- One of two rails on which a laboratory instrument rests, above a bottle stand. It must also stop the instrument sliding off sideways.
- Datum: the line through the two post axes, at the posts' top faces. "Out" is away from the instrument's middle.
- Posts: 12 mm across, tapped M4, at 167 mm in front of and behind the middle.
- Instrument feet: rubber, 20 mm across. The front one is centred 6 mm in, 167 mm forward; the rear one 4 mm in, 154.5 mm back.
- The instrument's side wall lies 9 mm out and starts 10 mm above the surface the feet stand on. Its lower edge is a bend of 3 mm outside radius, so it is upright only from 13 mm.
- Tubes hang down from 30 mm in.
- Load: up to 70 N on one foot.
- Wet bench, visible; 3,000 a year.

The front foot stands partly on the post's screw, so nothing may stand above the seat. An M4 countersink 9 mm wide goes 2.25 mm deep, which asks for 3 mm sheet. I cut the rail from 5052-H32, which bends well, and fold it once into an angle.

The flat leg is 45 mm wide. It reaches 29.5 mm in, just short of the tubes, and 15.5 mm out. The lip's inner face then stands 3.5 mm from the instrument's wall. It rises 13.5 mm above the seat, 3.5 mm past the wall's lower edge, but only 0.5 mm past the top of the wall's bend. That is enough: should the instrument stand 1 mm high, the lip meets the bend 0.5 mm below its top, where it leans asin(0.5 / 3) = 10° from upright, too steep to ride up. So the lip catches the instrument before a foot can leave the rail.

Bending is slight, since both feet stand near a post. The rear one is 12.5 mm away lengthwise: 70 × 12.5 / 67.5 = 13 MPa in the flat leg alone. The rail is 364 mm long, with free corners rounded to 4 mm, and powder coated for the wet bench.

The part in FreeCAD (millimetres):

```python
"""Stand rail."""

import math

import FreeCAD as App
import Part
from FreeCAD import Vector

CLEAR = {2: 2.4, 2.2: 2.6, 2.5: 2.9, 2.9: 3.4, 3: 3.4, 4: 4.5}  # clearance holes
SINK_D = 9
STAND_L = 364
STAND_R = 4
POST_X = 121
POST_Y = 167
SHELF_W, SHELF_H, SHELF_T, SHELF_X = 45, 16.5, 3, 136.5


def both(half, middle=0):
    return middle - half, middle + half


def fold(x0, x1, height, t, span):
    """Sheet of thickness t along y, bent up at right angles at x1."""
    y = min(span)
    cx, cz = x1 - 2 * t, 2 * t  # centre of the bend

    def bend(radius):
        d = radius * math.sqrt(0.5)
        return Part.Arc(Vector(cx, y, cz - radius), Vector(cx + d, y, cz - d), Vector(cx + radius, y, cz)).toShape()

    def line(a, b):
        return Part.LineSegment(Vector(a[0], y, a[1]), Vector(b[0], y, b[1])).toShape()

    outline = Part.Wire([
        line((x0, 0), (cx, 0)),
        bend(2 * t),
        line((x1, cz), (x1, height)),
        line((x1, height), (x1 - t, height)),
        line((x1 - t, height), (x1 - t, cz)),
        bend(t),
        line((cx, t), (x0, t)),
        line((x0, t), (x0, 0)),
    ])
    return Part.Face(outline).extrude(Vector(0, max(span) - y, 0))


edge = SHELF_X - POST_X
rail = fold(edge - SHELF_W, edge, SHELF_H, SHELF_T, both(STAND_L / 2))

# Round the outer corners of the shelf and of its lip
corners = []
for e in rail.Edges:
    c = e.CenterOfMass
    at_end = abs(abs(c.y) - STAND_L / 2) < 1e-4
    if at_end and (abs(c.x - (edge - SHELF_W)) < 1e-4 or abs(c.z - SHELF_H) < 1e-4):
        corners.append(e)
rail = rail.makeFillet(STAND_R, corners)

# Countersunk screw holes
hole_r, sink_r = CLEAR[4] / 2, SINK_D / 2
sink_h = sink_r - hole_r  # 90 degree countersink
for y in both(POST_Y):
    rail = rail.cut(Part.makeCylinder(hole_r, SHELF_T, Vector(0, y, 0)))
    rail = rail.cut(Part.makeCone(hole_r, sink_r, sink_h, Vector(0, y, SHELF_T - sink_h)))

result = rail.removeSplitter()
Part.show(result)
```
